We need a shelf for the electronics of a crop spraying drone, 3,000 a year. It lies on a flat frame plate with an opening about 140 mm across. Take the opening's centre as zero, x aft.

- Fixing: M3 nuts in the frame plate at x ±55.2, y ±55.2.
- Flight controller, 54 x 40 mm, 60 g, on foam at the centre.
- Power module, 26 x 40 mm, 30 g, on foam at x 62.
- Satellite antenna, 50 mm round, 35 g, on spacers; its two M3 screws come from below at x -62, y ±14.

Leads from the arms rise through the opening on both sides, between x -30 and 35 and from 45 mm outward in y. They must pass freely, also when the shelf is lifted off. The status lamp's thin lead rises from below at x 39, y 12, and plugs into the controller's aft end. It sits under a closed canopy, and the gyros want a steady seat.

The load is only 125 g, so this is a flat plate and needs no tool: 2 mm phenolic laminate, routed from sheet. Laminate also insulates, which suits a shelf among live leads.

The outline follows what it carries. It is 164 mm long, enough for controller and power module in a row, and reaches over the opening's edge to the four nuts. The 3.4 mm holes there keep about 5 mm of laminate to the nearest edge. The antenna may overhang, since its own two screws hold it.

Each long side has a notch 84 mm wide that reaches in to y 42. The leads come up through it, and because it is open at the edge, the deck lifts off without unplugging them from below. The controller's side is at y 20, so 22 mm of plate remain beside it. All outline corners have a 4 mm radius. Six slots are routed in the same pass, two across the deck between the units and four near the corners. The status lamp's lead comes up through the cross slot at x 38. That slot is closed, so this lead is unplugged from the controller before the deck is lifted off.

The part in build123d (millimetres):

```python
"""Deck."""

import math
from collections import namedtuple
from build123d import *

DOWN = (0, 0, -1)
BOTH = (-1, 1)
PITCH = {3: 0.5, 4: 0.7, 5: 0.8, 6: 1}
CLEAR = {3: 3.4, 4: 4.5, 5: 5.5}
Drilled = namedtuple("Drilled", "at along d depth kind", defaults=["plain"])  # kind: plain, ream, tap (through) or blind tap


def polar(radius, angle):
    return radius * math.cos(math.radians(angle)), radius * math.sin(math.radians(angle))


PLATE_CORNER = 4
DECK_R = 85
DECK_T = 2
DECK_SCREW_R = 78
DECK_SCREWS = [polar(DECK_SCREW_R, a) for a in (45, 135, 225, 315)]
ANTENNA_X = -62
ANTENNA_SCREW_Y = 14
ANTENNA_SCREWS = [(ANTENNA_X, j * ANTENNA_SCREW_Y) for j in BOTH]


def mirrored(half):
    """A closed outline from its half at +y."""
    return [*half, *[(x, -y) for x, y in reversed(half)]]


def outline(points, plane=Plane.XY, radius=0, inset=0):
    """A polygon on a plane, set in by inset, with its corners rounded."""
    if sum(a[0] * b[1] - a[1] * b[0] for a, b in zip(points, [*points[1:], points[0]])) < 0:
        points = points[::-1]
    corners = [Vector(*p) for p in points]
    inward = [Vector(0, 0, 1).cross(b - a).normalized() for a, b in zip(corners, [*corners[1:], corners[0]])]
    corners = [c + (inward[k - 1] + inward[k]) * (inset / (1 + inward[k - 1].dot(inward[k]))) for k, c in enumerate(corners)]
    with BuildSketch(plane) as sketch:
        Polygon(*corners, align=None)
        if radius:
            fillet(sketch.vertices(), radius)
    return sketch.sketch


def spun(profile, mode=Mode.ADD):
    """Revolves (radius, z) points about Z."""
    revolve(outline(profile, Plane.XZ).faces(), Axis.Z, mode=mode)


def drill(holes):
    """Cuts a list of holes. A blind thread's drill runs three pitches deeper and ends in its point."""
    cutters = []
    for hole in holes:
        profile = [(0, -0.5), (hole.d / 2, -0.5), (hole.d / 2, hole.depth), (0, hole.depth)]
        if hole.kind == "blind tap":
            core, deep = hole.d - PITCH[hole.d], hole.depth + 3 * PITCH[hole.d]
            profile[3:] = [(core / 2, hole.depth), (core / 2, deep), (0, deep + 0.3 * core)]
        with BuildPart(mode=Mode.PRIVATE) as cutter:
            spun(profile)
        cutters.append(Plane(origin=hole.at, z_dir=hole.along) * cutter.part)
    add(cutters, mode=Mode.SUBTRACT)


def through(points, d, top, kind="plain"):
    """Upright holes through a plate that lies on z = 0."""
    return [Drilled((x, y, top), DOWN, d, top, kind) for x, y in points]


DECK_HOLES = through(DECK_SCREWS + ANTENNA_SCREWS, CLEAR[3], DECK_T)

with BuildPart() as deck:
    quarter = [polar(DECK_R, 15), polar(DECK_R, 45), (42, 70), (42, 42)]  # a notch on each side lets the leads up
    extrude(outline(mirrored([*quarter, *[(-x, y) for x, y in reversed(quarter)]]), radius=PLATE_CORNER), DECK_T)
    with BuildSketch():
        with GridLocations(120, 72, 2, 2):
            SlotOverall(22, 5)
        with GridLocations(76, 0, 2, 1):
            SlotOverall(36, 6, rotation=90)
    extrude(amount=DECK_T, mode=Mode.SUBTRACT)
    drill(DECK_HOLES)

result = deck.part
```
